This link joins a prosthetic palm to a fingertip. Take the knuckle axis as origin: x along it, z up the straight finger, palm side −y. The second axis is parallel, at z = 42.5. Both joints bend 0 to 90 degrees.

**Knuckle:** the palm has two ears 13.7 mm apart and holds a 3 mm pin. Its front face falls away at 54 degrees. The finger folds into a hollow 19.6 mm wide that reaches 14.4 mm below the axis.

**Second joint:** the tip has two lugs, 10.1 mm over both, and holds a 3 mm pin 14 mm long. Its face slopes 46 degrees.

**Springs:** one on each pin, 5.3 mm across, 8.1 mm long at the knuckle and 4.7 mm at the second joint. Each rests an 8 mm leg on this link, 2.3 mm behind the axis.

**Tendon:** two 0.5 mm strands, 45 N at most, running 4.2 mm in front of the first axis and 3 mm in front of the second.

A knock may put 5 N sideways on the fingertip, 90 mm out. Indoors; 30 a year.

The side knock decides the knuckle end. 5 N × 90 mm over lugs 10.9 mm apart is 41 N each. At 2.2 mm thick on a 3 mm pin that is 6 MPa, which PA12 takes. The lugs measure 13.1 mm over both and leave 8.7 mm between them for the spring. At the other end two ears stand outside the tip's lugs.

The front faces slope 38 and 46 degrees, so each joint has 92 degrees of room for its 90. On the back the faces almost meet and stop the finger bending backward.

The body is 17 mm wide at the knuckle and reaches 13.1 mm in front of the axis, 1.3 mm clear of the hollow all round when folded. A 1.5 mm channel carries the tendon and flares at both ends with a 2.5 mm radius, so that no edge cuts the line. Slots 1.5 mm wide hold the spring legs.

It is printed in nylon powder lying on its back, layers along the link. Both pin holes are then drilled to 3.1 mm so that it turns freely.

CAD program (CadQuery, mm):

```python
"""The middle finger's first link, from the knuckle to the second joint."""

import math
import cadquery as cq

PIN_LOOSE = 3.1
LUG_R, HINGE_PLAY = 3.2, 0.3  # the link beyond a joint has two lugs, with the spring between them and the other link's ears outside
LIP = 0.1  # half the seam on the back of a straight joint; its faces are the stop against bending backward
LEG_L, LEG_SLOT = 8, 1.5  # a spring's legs lie in a slot of each link, and press on its roof
COIL_GAP, COIL_PLAY = 0.03, 0.3  # between turns; a side, for the coil's growth as it is wound
CHANNEL_D, BELL_R, BELL_D = 1.5, 2.5, 5.2  # tendon channels, and the radius and rim of their bell mouths
BELL_FLAT = 2.1  # a mouth's flat back, in front of its joint's axis
KNUCKLE_SPRING = (0.7, 4.6, 10, 31)  # wire, coil, turns, sits
FINGER_SPRING = (0.55, 4.7, 7, 31)
FINGER_HINGES = (KNUCKLE_SPRING, 2.2, 31), (FINGER_SPRING, 2.4, 31)  # spring, lug, bend
KNUCKLE_FAR, KNUCKLE_BEYOND = 38, (-4.2, 6.9)
MIDDLE_JOINT_NEAR, MIDDLE_JOINT_BEFORE = 46, (-3, -5.9)
LONG, WIDE, DEEP = 42.5, 17, 18
TIP_WIDE, TIP_DEEP, TIP_BACK = 16.5, 15.5, 4.9
FINGER_FULL = (2.3, 2.9)  # fullness of a digit's section on the palm side and on the back
FIRST_ROWS = [(0, 1), (0.2, 1), (0.55, 0.96), (0.85, 1), (1, 1)]  # along a first link: its waist


def oval(x0, x1, y0, y1, front, back, count=24):
    """A section from x0 to x1 and y0 to y1. front, back: 2 is an ellipse, 4 nearly square."""
    points = []
    for k in range(count):
        u, v = -math.sin(math.tau * k / count), math.cos(math.tau * k / count)
        full = back if v > 0 else front
        r = (abs(u) ** full + abs(v) ** full) ** (-1 / full)
        points.append(cq.Vector((x0 + x1) / 2 + (x1 - x0) / 2 * r * u, (y0 + y1) / 2 + (y1 - y0) / 2 * r * v, 0))
    return cq.Wire.assembleEdges([cq.Edge.makeSpline(points, periodic=True, parameters=list(range(count + 1)))])


def even(rows, count):
    """Rows at even steps, on curves that pass through the given ones and never overshoot them."""
    steps = [math.hypot(b[0] - a[0], b[1] - a[1]) for a, b in zip(rows, rows[1:])]
    rates = [[(v - u) / h for u, v in zip(a, b)] for a, b, h in zip(rows, rows[1:], steps)]
    slopes = [rates[0], *([2 * p * q / (p + q) if p * q > 0 else 0 for p, q in zip(a, b)] for a, b in zip(rates, rates[1:])), rates[-1]]
    out = []
    for i in range(count):
        s, k = i * sum(steps) / (count - 1), 0
        while k < len(steps) - 1 and s > steps[k]:
            s, k = s - steps[k], k + 1
        t, h = s / steps[k], steps[k]
        ends = zip(rows[k], rows[k + 1], slopes[k], slopes[k + 1])
        out.append([(1 + 2 * t) * (1 - t) ** 2 * a + t * (1 - t) ** 2 * h * p + t * t * (3 - 2 * t) * b + t * t * (t - 1) * h * q for a, b, p, q in ends])
    return out


def coil_span(spring):
    """From the middle of one leg to that of the other."""
    wire, coil, turns, sits = spring
    return (wire + COIL_GAP) * (turns + sits / 360)


def lane(spring):
    """Half the room between a joint's lugs."""
    return (coil_span(spring) + spring[0]) / 2 + COIL_PLAY


def notch(hinge, slope, side, far=24, wide=32):
    """What a joint takes off the link beyond it (side 1), which keeps two lugs, or before it (-1), which keeps two ears outside them:
    a seam on the back, half a V on the palm side, and room for the spring and for the other link's rounds."""
    spring, lug, bend = hinge
    corners = [(far, LIP), (0, LIP), (-far, notch_edge(slope, far)), (-far, -far), (far, -far)]
    inside, outside = lane(spring), lane(spring) + lug
    rooms = [(-wide, -outside), (-inside, inside), (outside, wide)] if side > 0 else [(-outside - HINGE_PLAY, outside + HINGE_PLAY)]
    cut = (
        cq.Workplane("YZ")
        .polyline([(y, side * z) for y, z in corners])
        .close()
        .extrude(wide, both=True)
        .cut(cq.Workplane("YZ").circle(LUG_R).extrude(wide, both=True))
    )
    for start, end in rooms:
        cut = cut.union(pin_hole(2 * (LUG_R + HINGE_PLAY), start, end))
    return cut


def leg_slot(hinge, side):
    """The slot of a spring's leg, in the link beyond its joint (side 1) or before it (-1)."""
    spring, lug, bend = hinge
    wire, coil, turns, sits = spring
    return (
        cq.Workplane("XY")
        .center(0, (coil + wire - LEG_SLOT) / 2)
        .rect(2 * lane(spring), LEG_SLOT)
        .extrude(side * (LEG_L + 1))
        .rotate((0, 0, 0), (1, 0, 0), sits - bend if side > 0 else 0)
    )


def pin_hole(across, start=-32, end=32):
    """Along a joint's axis."""
    return cq.Workplane("YZ", origin=(start, 0, 0)).circle(across / 2).extrude(end - start)


def notch_edge(slope, depth):
    """How far along the link a notch's face reaches, so far in front of the axis."""
    return LIP + depth * math.tan(math.radians(slope))


def channel(a, b, before=BELL_R + 2, after=BELL_R + 2):
    """A tendon channel from a to b. As far as it runs on past an end, it opens into a bell mouth."""
    long = (b - a).Length
    across = cq.Vector(0, 1, 0).cross(b - a)
    plane = cq.Plane(a, across, across.cross(b - a))  # its y runs along the channel
    bell = (
        cq.Workplane(plane)
        .moveTo(CHANNEL_D / 2 + BELL_R, long / 2)
        .slot2D(long + 2 * BELL_R, 2 * BELL_R, 90)
        .revolve(360, (0, 0, 0), (0, 1, 0))
    )
    return (
        cq.Workplane(plane)
        .moveTo(0, -before)
        .rect(BELL_D / 2, before + long + after, centered=False)
        .revolve(360, (0, 0, 0), (0, 1, 0))
        .cut(bell)
    )


def flat_backed(hole):
    """A channel whose mouths are flat at the back, where no tendon lies, so that a wall stays under the spring's slot."""
    return hole.intersect(cq.Workplane("XZ", origin=(0, -BELL_FLAT, 0)).rect(120, 120).extrude(60))


def first_size(part, waist):
    """Width and depth of a first link."""
    return [waist * (a + (b - a) * part) for a, b in ((WIDE, TIP_WIDE), (DEEP, TIP_DEEP))]


def first_way():
    """Where the tendon's channel begins to flare toward each notch."""
    y, z = MIDDLE_JOINT_BEFORE
    return cq.Vector(0, *KNUCKLE_BEYOND), cq.Vector(0, y, LONG + z)


slices = []
over = (LUG_R + 2) / LONG
for part, waist in [(-over, 1), *even(FIRST_ROWS, 7), (1 + over, 1)]:
    wide, deep = first_size(part, waist)
    section = oval(-wide / 2, wide / 2, TIP_BACK - deep, TIP_BACK, *FINGER_FULL)
    slices.append(section.moved(cq.Location((0, 0, part * LONG))))
link = cq.Workplane(obj=cq.Solid.makeLoft(slices))

for z, hinge, slope, side in zip((0, LONG), FINGER_HINGES, (KNUCKLE_FAR, MIDDLE_JOINT_NEAR), (1, -1)):
    for cut in (notch(hinge, slope, side), leg_slot(hinge, side), pin_hole(PIN_LOOSE)):
        link = link.cut(cut.translate((0, 0, z)))
link = link.cut(flat_backed(channel(*first_way())))

result = link
```
